This piece joins a soft vacuum cup to a robot gripper, and carries both the load and the air. Take the gripper's flat face as datum.

- Gripper: M5 x 0.8 port on the axis, threaded 3.5 mm deep.
- Seal: a bought gasket, 7 mm outside, 4 mm bore, 0.7 mm thick when tight. It must stay on your piece when unscrewed.
- Cup: silicone, base 9 mm across, at most 4 mm from the datum. Its socket has a 5.4 mm mouth narrowing to a 3.6 mm throat, which ends 2 mm deep; a 5.4 mm chamber follows, to 4 mm deep. Stretch both diameters by about a tenth to seal. The cup goes on and off by hand and must hold against 14 N.

A hand spanner tightens it to 1.5 N m, about 1,500 N of clamp. Weight limit 3 g; indoor use. We need 50,000 a year.

The tightening, not the cup, loads this piece. I turn it from 10 mm hexagon bar in brass C360, complete in one chucking, and nickel plate it.

The stud enters the port by 3 mm, so it cannot bottom. Behind the thread is an undercut 3.8 mm in diameter and 1.1 mm long. It lets the thread run out inside the port and traps the 4 mm gasket behind the 5 mm thread. With a 1.6 mm air bore, 9.3 mm² remain there: 160 MPa in tension, about 200 MPa with twist, against a yield of about 310 MPa.

The hexagon is 1.8 mm thick, which puts the cup's seat 2.5 mm from the datum and supports its whole flat base.

Stretching the socket by a tenth gives a 4 mm neck and a 6 mm head, each 2 mm long. The head's cone starts at 3.2 mm, inside the throat, and a 1 mm ledge holds the cup.

The part in CadQuery (millimetres):

```python
"""Male adapter, cup end up. Z = 0 is the stud's end; the gripper's face, the datum, is at Z = 3."""

from math import cos, radians, tan
import cadquery as cq

THREAD_D = 5
FLANK_ANGLE = 30
NECK_D = 4
NECK_L = 2
HEAD_D = 6
HEAD_L = 2
HEAD_TIP_D = 3.2  # the lead-in cone starts inside the cup's throat
HEAD_CONE_ANGLE = 30  # from the end face
HEAD_R = 0.5  # blends the cone into the head
LEDGE_R = 0.2  # keeps the ledge from cutting the rubber
BARB_L = NECK_L + HEAD_L
HEAD_CONE_L = (HEAD_D - HEAD_TIP_D) / 2 * tan(radians(HEAD_CONE_ANGLE))
HEX_BREAK = 0.1  # a hexagon's chamfers start this far inside its flats
MALE_AF = 10
MALE_HEX_L = 1.8
MALE_CHAMFER_ANGLE = 15
STUD_L = 3
UNDERCUT_D = 3.8  # below the thread's root
UNDERCUT_L = 1.1  # the thread runs right through into it, and lies wholly in the port before the gasket is tight
STUD_CHAMFER = (THREAD_D - UNDERCUT_D) / 2
RUN_OUT_L = STUD_CHAMFER * tan(radians(FLANK_ANGLE))  # the undercut's wall slopes like a flank
MALE_BORE_D = 1.6  # air passage; leaves the undercut wall enough for 1.5 N m
BORE_CHAMFER = 0.2
GASKET_T = 0.7  # as tightened
MALE_HEX_Z = STUD_L + GASKET_T
UNDERCUT_Z = MALE_HEX_Z - UNDERCUT_L
MALE_SEAT_Z = MALE_HEX_Z + MALE_HEX_L


def barb(seat_z):
    """The neck and coned head that stand on an adapter's seat."""
    ledge_z, tip_z = seat_z + NECK_L, seat_z + BARB_L
    widest = cq.selectors.RadiusNthSelector(-1)
    return (
        cq.Workplane("XZ")
        .polyline([(0, seat_z), (NECK_D / 2, seat_z), (NECK_D / 2, ledge_z), (HEAD_D / 2, ledge_z),
                   (HEAD_D / 2, tip_z - HEAD_CONE_L), (HEAD_TIP_D / 2, tip_z), (0, tip_z)])
        .close()
        .revolve(360, (0, 0), (0, 1))
        .edges(widest).edges(">Z").fillet(HEAD_R)
        .edges(widest).edges("<Z").fillet(LEDGE_R)
    )


def hex_chamfer(across_flats, bottom, top, angle):
    """The two cones that take the corners off a hexagon's ends."""
    r = across_flats / 2 - HEX_BREAK
    reach = r / 4
    drop = reach * tan(radians(angle))
    return (
        cq.Workplane("XZ")
        .polyline([(r, bottom), (r + reach, bottom), (r + reach, bottom + drop)]).close()
        .polyline([(r, top), (r + reach, top - drop), (r + reach, top)]).close()
        .revolve(360, (0, 0), (0, 1))
    )


# Stud, M5 x 0.8, chamfered where the thread starts and where it runs out
adapter = (
    cq.Workplane("XZ")
    .polyline([(0, 0), (THREAD_D / 2 - STUD_CHAMFER, 0), (THREAD_D / 2, STUD_CHAMFER), (THREAD_D / 2, UNDERCUT_Z - RUN_OUT_L),
               (UNDERCUT_D / 2, UNDERCUT_Z), (0, UNDERCUT_Z)])
    .close()
    .revolve(360, (0, 0), (0, 1))
)
# Undercut that ends the thread and keeps the gasket
adapter = adapter.faces(">Z").workplane().circle(UNDERCUT_D / 2).extrude(UNDERCUT_L)
# Hexagon for a 10 mm spanner
adapter = (
    adapter.faces(">Z").workplane()
    .polygon(6, MALE_AF / cos(radians(30)))
    .extrude(MALE_HEX_L)
    .cut(hex_chamfer(MALE_AF, MALE_HEX_Z, MALE_SEAT_Z, MALE_CHAMFER_ANGLE))
)
# Barb
adapter = adapter.union(barb(MALE_SEAT_Z))
# Air passage, countersunk at the stud's end
adapter = adapter.faces("<Z").workplane().cskHole(MALE_BORE_D, MALE_BORE_D + 2 * BORE_CHAMFER, 90)

result = adapter
```
